Please design the grooved part of a ball screw's shaft. Measure from the face where it butts against a plain shank of 49 mm diameter. The shank has a 34 H5 socket, straight to 180 mm deep and 185 mm deep in all, with a 2 mm chamfer at its mouth. It can be heated to 350 °C, and the joint must hold 196 kN.

Two right-hand rows of 7.5 mm balls, 0.004 mm oversize, run on a 50 mm circle with a 30 mm lead. They touch at 45 degrees and are needed from 14 mm to the bearing shoulder at 1,966 mm. The nut comes on over that end, and its wipers have a 49.3 mm bore.

Beyond the shoulder, bearings and a pulley need a 40 h5 journal to 2,141 mm, with M40x1.5 on the last 20 mm. Thrust peaks at 20 kN and torque at 106 Nm. It runs in grease. We make 100 a year, have no thread grinder, and can groove bars up to 2.4 m.

With no grinder to correct the grooves after heat treatment, they have to be cut in steel that is already hard. I use bought shaft bar, ordered with a 6 mm hard layer. It is turned, its seats are ground, and the grooves are milled last and lapped.

Each groove is a gothic arch of two 4 mm radii. Its root diameter is 42.4 mm, so it runs out over the 40 mm journal without touching it, and the nut can go on there. At the other end each groove leaves the bar along a 15 mm tangent. The outside is 49 mm, 0.15 mm clear of the wipers all round.

The spigot is 34.09 h5 and 180 mm long, which makes the piece 2,321 mm. At the least interference, 0.061 mm after smoothing, it holds about 250 kN. A 4 mm lead-in starts it in the hot socket, and the 1.5 mm fillet at its root fits inside the socket's chamfer.

The part in build123d (millimetres):

```python
"""Screw shaft. It is built with z = 0 at the face that butts against the shank.

LENGTH, GROOVE_FROM, JOINT_AT and NUT_AT are counted from the shank's free end, 600 mm behind that face.
"""

from math import atan, cos, pi, radians, sin, sqrt, tan
from build123d import *

PITCH_R, LEAD, STARTS = 25, 30, (0, 180)
BALL_D = 7.5
OVERSIZE = 0.004
ARCH_R, CONTACT = 4, 45  # gothic arch: radius of each flank, contact angle
ARCH_OFFSET = (ARCH_R - (BALL_D - OVERSIZE) / 2) * sin(radians(CONTACT))
ARCH_DEPTH = sqrt(ARCH_R**2 - ARCH_OFFSET**2) - ARCH_OFFSET
LEAD_ANGLE = atan(LEAD / (2 * pi * PITCH_R))
LENGTH, SHAFT_D = 2741, 49
JOURNAL_D = 40
FAR_JOURNAL = 175
TIP = 20
TIP_CHAMFER = 1.2
RELIEF_D, RELIEF = 37.6, 3  # behind each tip's thread
UNDERCUT_D, UNDERCUT = 39.4, 2  # wheel run-out at the bearing shoulders
GROOVE_FROM, RUN_OUT = 614, 15
LEAD_IN_D, LEAD_IN = 48, 1.5  # chamfer on which the nut goes on; inside it is the far bearing's hard, ground shoulder
CENTRE_D, CENTRE_DEPTH = 6.7, 5.8  # 60 degree centre holes, without their pilot holes
EDGE = 0.5
JOINT_AT = 600
SOCKET_D = 34
SHRINK, SPIGOT_L, SPIGOT_FILLET, SPIGOT_LEAD_IN = 0.09, 180, 1.5, 4  # at its loosest the fit holds 250 kN or 4300 Nm
SPIGOT_D = SOCKET_D + SHRINK
SCREW_L = LENGTH - JOINT_AT
THREAD_END = SCREW_L - FAR_JOURNAL
NUT_AT, NUT_TURN = 2065, -30  # where it stands on the shaft
HELIX_WAY = Vector(0, cos(LEAD_ANGLE), sin(LEAD_ANGLE))
ACROSS = Plane((PITCH_R, 0, 0), x_dir=(1, 0, 0), z_dir=HELIX_WAY)  # square to the helix; x points outward


def arch(side, lip=0):
    """The groove's section: side is 1 in the nut, -1 in the shaft."""
    x, y = ARCH_R * sin(radians(lip)) - ARCH_OFFSET, ARCH_R * cos(radians(lip)) - ARCH_OFFSET
    mouth = [(0, y + x * tan(radians(lip)))] if lip else []
    with BuildSketch() as section:
        with BuildLine():
            RadiusArc((side * x, y), (side * ARCH_DEPTH, 0), side * ARCH_R)
            mirror(about=Plane.XZ)
            Polyline((side * x, y), *mouth, *((u, -v) for u, v in mouth), (side * x, -y))
        make_face()
    return ACROSS * section.face()


def swept(section, angle=360):
    """A section carried along the ball thread's helix."""
    with BuildPart() as turn:
        sweep(section, Edge.make_helix(LEAD, angle / 360 * LEAD, PITCH_R), is_frenet=True)
    return turn.part


def journal(length):
    """(r, z) from a shaft end inward: threaded tip, relief, bearing seat, undercut."""
    r = JOURNAL_D / 2
    return [(r - TIP_CHAMFER, 0), (r, TIP_CHAMFER), (r, TIP), (RELIEF_D / 2, TIP), (RELIEF_D / 2, TIP + RELIEF), (r - EDGE, TIP + RELIEF), (r, TIP + RELIEF + EDGE),
            (r, length - UNDERCUT), (UNDERCUT_D / 2, length - UNDERCUT), (UNDERCUT_D / 2, length)]


def screw_outline():
    spigot = [(SPIGOT_D / 2 - EDGE, -SPIGOT_L), (SPIGOT_D / 2, SPIGOT_LEAD_IN - SPIGOT_L), (SPIGOT_D / 2, 0)]
    thread = [(SHAFT_D / 2, 0), (SHAFT_D / 2, THREAD_END - LEAD_IN), (LEAD_IN_D / 2, THREAD_END)]
    return spigot + thread + [(r, SCREW_L - z) for r, z in reversed(journal(FAR_JOURNAL))]


start = GROOVE_FROM - JOINT_AT
phase = NUT_TURN - (NUT_AT - GROOVE_FROM) / LEAD * 360
turn, run_out = swept(arch(-1)), Solid.extrude(arch(-1), -HELIX_WAY * RUN_OUT)
groove = [run_out] + [Pos(0, 0, k * LEAD) * turn for k in range(int((THREAD_END - start + BALL_D) / LEAD) + 1)]
with BuildPart() as screw:
    with BuildSketch(Plane.XZ) as half:
        Polygon((0, CENTRE_DEPTH - SPIGOT_L), (CENTRE_D / 2, -SPIGOT_L), *screw_outline(), (CENTRE_D / 2, SCREW_L), (0, SCREW_L - CENTRE_DEPTH), align=None)
        fillet(half.vertices().sort_by_distance((SPIGOT_D / 2, 0, 0))[0], SPIGOT_FILLET)
    revolve(axis=Axis.Z)
    add([Pos(0, 0, start) * Rot(0, 0, phase + a) * length for a in STARTS for length in groove], mode=Mode.SUBTRACT)

result = screw.part
```
